Last pinion of a steering servo, and the most heavily loaded. Heights are from the thrust washer that it stands on.
- Runs on a fixed, greased 2 mm hardened pin at up to 176 rpm. The maker can't grind or hone a bore of that size.
- Drives the output gear: 32 teeth, module 0.5, 20 degrees, shift -0.4, axis 11 mm away, teeth from -0.5 to 3.5. Its teeth are thinned by 0.04 mm, which gives the mesh all its backlash.
- Is driven by a case-hardened wheel, 2.2 mm thick, which must sit from 4.0 to 6.2. The wheel's bore is 6.38 mm, with twelve evenly spaced keys 0.46 mm wide that reach in to 5.6 mm. A fit more than 0.03 mm tight may crack it.
- A brass bush face lies above, at 6.45.
- Torque at stall 0.41 N m, reversing. Number a year: 30,000.

Twelve teeth at module 0.5 give the 11 mm centres, with a shift of +0.4 to match the output gear. At stall the tooth carries 0.41 N m / 3 mm = 137 N, so the pinion is 16MnCr5, hobbed and then case-hardened. The teeth are 4 mm long and run past the output gear's upper face.

The upper 2.3 mm is a stub for the wheel, with the same teeth turned down from 7.4 to 6.4 mm. Their tips are ground after hardening, because the grip depends on hundredths: 0.02 mm tight in the 6.38 mm bore, ground to suit each lot of wheels. The keys lie free in the tooth gaps as a safeguard. The step below the stub seats the wheel, and 0.1 mm stands proud so that the bush rubs on the pinion alone.

The pin's bore is reamed to 2.03 mm before hardening. A length of 6.3 mm leaves 0.15 mm of float under the bush.

The model, in CadQuery:

```python
"""Third pinion, drawn upside down: z = 0 is the stub's end, and the end that stands on the thrust washer is at 6.3."""

import math
import cadquery as cq

MESH_4 = (0.5, 12, 32, 0.4, 0.04)
PRESSURE_ANGLE, TOOTH_BREAK, BORE_BREAK = 20, 0.15, 0.1
ROOT_BLEND = 0.35  # in modules
PIN_BORE = 2.03  # a running fit in the pinions once their wheels are pressed on; reamed before hardening: too small to grind or hone
PINION_3_LENGTH = 6.3
WHEEL_3_WIDTH = 2.2
STUB_3 = (6.4, 5.6, 0.02)
STUB_PROUD = 0.1


def turned(outline):
    """A solid of revolution about z through (diameter, z) points."""
    return (
        cq.Workplane("XZ")
        .polyline([(d / 2, z) for d, z in outline])
        .close()
        .revolve(360, (0, 0, 0), (0, 1, 0))
    )


def pinion_of(mesh):
    return dict(module=mesh[0], teeth=mesh[1], shift=mesh[3], pressure_angle=PRESSURE_ANGLE, backlash=0)


def outside(gear):
    return gear["module"] * (gear["teeth"] + 2 + 2 * gear["shift"])


def toothed(module, teeth, shift, pressure_angle, backlash):
    """Involute teeth, the first on +x. They run a little past the blank, which gives the tips."""
    angle, pitch = math.radians(pressure_angle), module * teeth / 2
    base, root, tip = pitch * math.cos(angle), pitch + module * (shift - 1.25), pitch + module * (shift + 1.05)
    involute = lambda a: math.tan(a) - a
    half = lambda r: (module * (math.pi / 2 + 2 * shift * math.tan(angle)) - backlash) / (2 * pitch) + involute(angle) - involute(math.acos(min(base / r, 1)))
    point = lambda r, a: (r * math.cos(a), r * math.sin(a))
    blend, step = ROOT_BLEND * module, 2 * math.pi / teeth
    start, foot = max(base, root + blend), half(root + blend) + 0.8 * blend / root
    middle = foot - 0.5 * blend / root

    outline = cq.Workplane("XY").moveTo(*point(root, -foot))
    for k in range(teeth):
        a = k * step
        flank = lambda r, side: point(r, a + side * half(r))
        # up one flank
        outline = outline.threePointArc(point(root + 0.3 * blend, a - middle), flank(root + blend, -1))
        if start > root + blend:
            outline = outline.lineTo(*flank(start, -1))
        outline = outline.threePointArc(flank((start + tip) / 2, -1), flank(tip, -1))
        # over the tip and down the other
        outline = outline.threePointArc(point(tip, a), flank(tip, 1))
        outline = outline.threePointArc(flank((start + tip) / 2, 1), flank(start, 1))
        if start > root + blend:
            outline = outline.lineTo(*flank(root + blend, 1))
        outline = outline.threePointArc(point(root + 0.3 * blend, a + middle), point(root, a + foot))
        # along the root to the next tooth
        outline = outline.threePointArc(point(root, a + step / 2), point(root, a + step - foot))
    return outline.close()


gear = pinion_of(MESH_4)
length = PINION_3_LENGTH
bore = PIN_BORE
stub = STUB_3
stub_length = WHEEL_3_WIDTH + STUB_PROUD

d, c, b = outside(gear), TOOTH_BREAK, BORE_BREAK
foot = [(stub[0] - 2 * c, 0), (stub[0], c), (stub[0], stub_length), (d, stub_length)]
blank = turned([(bore, 0), *foot, (d, length - c), (d - 2 * c, length), (bore + 2 * b, length), (bore, length - b)])

result = blank.intersect(toothed(**gear).extrude(length))
```
